Under the glass stage of an imaging cabinet sits a lamp that lights the plate from below. This piece houses the lamp and keeps its light from going anywhere else.

Datum: centre of the lit window, on the base's top face; y forward, in mm.
- Deck underside: z 108, with a window 160 × 110.
- Two guide rails on the base, 261 apart inside, each 14 wide and 20 high. Their front ends lie at y 93, with M4 threads at x ±137.5, z 14.
- It must slide out forwards for service.
- LED board 210 × 170, on M3 press-in studs (3.0 hole) at x ±98, y ±78. A diffuser stands on it, its top 44.6 above the board's underside.
- The board's plug is at x −60, y 74; its lead leaves forwards through a closed grommet for a 16 hole in 2 mm sheet.
- 20 a year.

An open-topped box does the job, and at 20 a year I fold it from one laser-cut blank of 2 mm steel. Matt black powder coat swallows what the diffuser throws sideways.

It is 260 × 190 mm outside, so it has 0.5 mm of play at each rail and room round the board. The walls are 107 mm high and stop 1 mm under the deck: close enough to hold the light in, and free to slide.

The front wall widens into two ears, 290 mm over all and up to 22 mm high. They meet the rails' front ends, which sets the depth, and a screw through each 4.5 mm hole holds the drawer from the side where one works.

The bends need relief at the bottom corners. Above them the walls widen again until only 0.5 mm stays open at each corner. Four 3 mm holes in the floor take the studs, and the lead's 16 mm hole sits in the front wall in line with the plug, 28 mm up.

The part in build123d (millimetres):

```python
"""Light well. A matt black box, folded from one blank, round the back light."""

from build123d import *

BOTTOM = 40  # bench to the underside of the base
SHEET, BEND_R = 2, 2  # all steel panels
CLEAR = {3: 3.4, 4: 4.5, 5: 5.5, 6: 6.6}  # clearance holes
BASE_T = 15
BASE_TOP = BOTTOM + BASE_T
DECK_TOP, DECK_T = 175, 12
WELL_L, WELL_W, WELL_H = 260, 190, DECK_TOP - DECK_T - BASE_TOP - 1
WELL_RELIEF, WELL_GAP = 2, 0.5
WELL_RAIL_W = 14
WELL_RAIL_PLAY = 0.5
WELL_RAIL_X = [side * ((WELL_L + WELL_RAIL_W) / 2 + WELL_RAIL_PLAY) for side in (-1, 1)]
EAR_SPAN, EAR_TOP, EAR_HOLE_Z = 290, 22, 14
WELL_GROMMET = (-60, 28)  # in the front wall: x, and height over the base
PANEL_STUDS = [(x, y) for x in (-98, 98) for y in (-78, 78)]
GROMMET_HOLE = 16
CLINCH_HOLE = {"nut M4": 5.4, "standoff M3": 4.2, "stud M3": 3, "stud M4": 4}
FRONT = (0, 1, 0)


def facing(point, way, along=None):
    """A place whose z axis points that way."""
    return Location(Plane(point, x_dir=along, z_dir=way))


def span(width, start, end, mode=Mode.ADD):
    """A rectangle, centred across, from start to end."""
    with Locations((0, start)):
        Rectangle(width, end - start, align=(Align.CENTER, Align.MIN), mode=mode)


def channel_section(width, height):
    """A U of sheet that stands on y = 0."""
    with BuildSketch() as section:
        span(width, 0, height)
        fillet(section.vertices().group_by(Axis.Y)[0], BEND_R + SHEET)
        with Locations((0, SHEET)):
            RectangleRounded(width - 2 * SHEET, 2 * height, BEND_R, align=(Align.CENTER, Align.MIN), mode=Mode.SUBTRACT)
    return section.sketch


flat_l, flat_w = WELL_L - 2 * (SHEET + BEND_R + WELL_RELIEF), WELL_W - 2 * (SHEET + BEND_R + WELL_RELIEF)
rise = SHEET + BEND_R + WELL_RELIEF
with BuildPart() as part:
    extrude(Plane.YZ * channel_section(WELL_W, WELL_H), amount=flat_l / 2, both=True)
    extrude(Plane.XZ * channel_section(WELL_L, WELL_H), amount=flat_w / 2, both=True)
    with BuildSketch(Plane.XY.offset(rise)):  # over the bends the walls widen, to close the corners
        with GridLocations(0, WELL_W - SHEET, 1, 2):
            Rectangle(WELL_L, SHEET)
        with GridLocations(WELL_L - SHEET, 0, 2, 1):
            Rectangle(SHEET, WELL_W - 2 * (SHEET + WELL_GAP))
    extrude(amount=WELL_H - rise)
    with BuildSketch(Plane.XZ.offset(-WELL_W / 2)):  # ears
        span(EAR_SPAN, rise, EAR_TOP)
    extrude(amount=SHEET)
    with Locations(*[facing((x, WELL_W / 2, EAR_HOLE_Z), FRONT) for x in WELL_RAIL_X]):
        Hole(CLEAR[4] / 2, SHEET)
    with Locations(*PANEL_STUDS):
        Hole(CLINCH_HOLE["stud M3"] / 2)
    with Locations(facing((WELL_GROMMET[0], WELL_W / 2, WELL_GROMMET[1]), FRONT)):
        Hole(GROMMET_HOLE / 2, SHEET)

result = part.part
```
